- The palm pushes and turns a hand drill by this piece. z = 0 is the face of its threaded insert, which seats on the drill's shaft.
- Insert: brass, 12 mm diameter, 21 mm long, knurled, with a groove 10.4 mm in diameter from z 9 to 11. It is closed at the far end.
- A loose steel finger ring, 16 mm across, turns against the insert's front face and shouldn't wear the knob.
- Palm: 35 to 50 mm across suits the users.
- Room: 42 mm at most behind z = 0.
- Load: 150 N push along the axis and 3 N m, often with damp hands.
- The whole tool has a mass limit, so a solid steel grip is too heavy.
- 10,000 a year.

With damp hands a round knob would slip at 3 N m, which is 146 N at a 20.5 mm radius. Seven lobes, 41 mm across, let the fingers push instead of rub. The lobes have 5.5 mm radii and the valleys 4 mm.

Black phenolic is light and stiff, and it is compression moulded straight round the insert. The mould parts at the front edge of the star, z = 13, and the walls have 1° of draft either way.

The star is 11.5 mm thick with a flat back for the palm, and its rear edge is rounded to 1.2 mm. That leaves 3.5 mm of resin over the insert's end. The hub is 25 mm across, so the wall round the insert is 6.5 mm. A bead thickens the corner between hub and star.

The resin starts 0.2 mm behind the brass face, so the ring runs on metal.

CAD program (FreeCAD, mm):

```python
"""Knob. z = 0 is the face of the insert."""

from math import atan2, cos, hypot, pi, radians, sin, sqrt, tan

import FreeCAD as App
import Part
from FreeCAD import Vector

EDGE = 0.3
INSERT_D = 12
INSERT_L = 21
WAIST_D, WAIST_Z, WAIST_L = 10.4, 9, 2  # with a knurl, it keys the insert in the resin
LOBES, KNOB_D, LOBE_R, VALLEY_R, STAR_L, STAR_EDGE, DRAFT = 7, 41, 5.5, 4, 11.5, 1.2, 1
HUB_D, HUB_EDGE, BEAD, PAD_D = 25, 0.6, 1.6, 15
PAD_Z, HUB_Z, STAR_Z = 0.2, 1, 13  # from the face of the insert


def polar(radius, angle, z):
    return Vector(radius * cos(angle), radius * sin(angle), z)


def make_insert():
    top_z = WAIST_Z + WAIST_L
    lower = Part.makeCylinder(INSERT_D / 2, WAIST_Z)
    waist = Part.makeCylinder(WAIST_D / 2, WAIST_L, Vector(0, 0, WAIST_Z))
    upper = Part.makeCylinder(INSERT_D / 2, INSERT_L - top_z, Vector(0, 0, top_z))
    return lower.multiFuse([waist, upper])


# the star's outline: lobes joined by tangent valleys
half = pi / LOBES
lobe_at = KNOB_D / 2 - LOBE_R
valley_at = lobe_at * cos(half) + sqrt((LOBE_R + VALLEY_R) ** 2 - (lobe_at * sin(half)) ** 2)


def make_outline(z, inset):
    share = (LOBE_R - inset) / (LOBE_R + VALLEY_R)
    joint_x = lobe_at + (valley_at * cos(half) - lobe_at) * share
    joint_y = valley_at * sin(half) * share
    joint_r, joint_a = hypot(joint_x, joint_y), atan2(joint_y, joint_x)

    edges = []
    for i in range(LOBES):
        a = 2 * half * i
        start = polar(joint_r, a - joint_a, z)
        middle = polar(joint_r, a + joint_a, z)
        end = polar(joint_r, a + 2 * half - joint_a, z)
        edges.append(Part.Arc(start, polar(KNOB_D / 2 - inset, a, z), middle).toShape())
        edges.append(Part.Arc(middle, polar(valley_at - VALLEY_R - inset, a + half, z), end).toShape())
    return Part.Wire(edges)


star_top = STAR_Z + STAR_L
star = Part.makeLoft(
    [make_outline(STAR_Z, 0), make_outline(star_top, STAR_L * tan(radians(DRAFT)))], True, True
)
top_edges = [e for e in star.Edges if e.CenterOfMass.z > star_top - 0.01]
star = star.makeFillet(STAR_EDGE, top_edges)  # the back is flat

# hub, with a pad round the insert and a bead at the star
lean = (STAR_Z - HUB_Z) * tan(radians(DRAFT)) / 2
hub = Part.makeCone(HUB_D / 2 - lean, HUB_D / 2 + lean, STAR_Z - HUB_Z, Vector(0, 0, HUB_Z))
hub = hub.makeFillet(HUB_EDGE, [e for e in hub.Edges if e.CenterOfMass.z < HUB_Z + 0.01])
pad = Part.makeCone(PAD_D / 2 - HUB_EDGE, PAD_D / 2, HUB_Z - PAD_Z, Vector(0, 0, PAD_Z))
bead = Part.makeTorus(HUB_D / 2, BEAD + EDGE, Vector(0, 0, STAR_Z + EDGE))

result = star.multiFuse([hub, pad, bead]).removeSplitter().cut(make_insert())
Part.show(result)
```
